A battery-driven robot carries two 17 kg batteries side by side on its hull floor. This part keeps their feet in place while the robot brakes, climbs and bumps.

- Each battery is 229 mm long (fore and aft), 138 mm wide and 210 mm high. They stand 12 mm apart, either side of the midline.
- The floor is flat 4.76 mm aluminium 5052 sheet, as far as 148 mm from the midline.
- An M6 hold-down rod stands on the midline, 46.5 mm behind the batteries' centre, and must be anchored here. The hold-down on top keeps the batteries from spreading apart.
- Bumps of 2 g push each battery fore or aft with 17 × 9.81 × 2 = 334 N.
- The batteries are lifted straight out by hand, without tools.
- Thirty are needed a year.

The batteries need stops at both ends and a spacer between them, all at fixed distances. One flat H-shaped plate gives all of these, so nothing has to be set out on the floor piece by piece. It is laser cut from 12.7 mm 5052, which welds to the floor of the same alloy.

The two cross bars stand 230 mm apart inside, which leaves 0.5 mm at each end of a 229 mm battery. They are 12 mm wide and 240 mm long, so they cover most of each battery's end and stay clear of the floor's edge. The 12 mm spine fills the gap between the batteries.

At 12.7 mm high the stops hold the feet, yet a battery lifts clear at once. The same thickness gives the rod a tapped M6 hole about two diameters deep, enough for aluminium.

The plate leaves no room for weld beads beside the batteries: they touch the spine and stand 0.5 mm from the bars, so a 3 mm fillet there would hold them off the floor. The bars are therefore welded only along the rear bar's rear face and at the four bar ends. The spine needs welds too: held at its ends alone, by slender bars that can twist, it could bend to as much as 248 MPa at the rod's hole when the hold-down is tightened by hand to 1 N m, which pulls 833 N, and 5052-H32 yields at 193 MPa. Both lower edges of the spine therefore have 3 mm bevels, milled after the laser cutting, from 10 to 40 mm either side of the rod's centre. They are filled with weld and dressed flush, so the batteries still fit against the spine. Only 20 mm of the spine is then free at the rod, and the same pull bends it to 833 × 20 / 4 / 161 mm³ = 26 MPa; even fully softened by welding, 5052 yields at no less than 65 MPa.

CAD program (CadQuery, mm):

```python
"""Battery cradle."""

import cadquery as cq

HALF = 12.7
BATTERY, BATTERY_X, BATTERY_GAP, BATTERY_ROD_X = (229, 138, 210), 299.5, 12, 253  # size 22NF

x, bar, y, spine = BATTERY[0] / 2 + 0.5, 12, 120, BATTERY_GAP / 2
rod, bevel = BATTERY_ROD_X - BATTERY_X, 3

# spine with the rod's hole
cradle = (
    cq.Workplane("XY")
    .rect(2 * x, 2 * spine)
    .moveTo(rod, 0)
    .circle(6 / 2)
    .extrude(HALF)
)

# end bars
for s in (1, -1):
    end = (
        cq.Workplane("XY")
        .center(s * (x + bar / 2), 0)
        .rect(bar, 2 * y)
        .extrude(HALF)
        .edges("|Z")
        .fillet(3)
    )
    cradle = cradle.union(end)

for s in (1, -1):  # bevels beside the rod, filled with weld and dressed flush, as the batteries touch the spine
    for start in (rod - 40, rod + 10):
        cradle = cradle.cut(
            cq.Workplane("YZ", origin=(start, 0, 0))
            .polyline([(s * spine, 0), (s * spine, bevel), (s * (spine - bevel), 0)])
            .close()
            .extrude(30)
        )

result = cradle
```
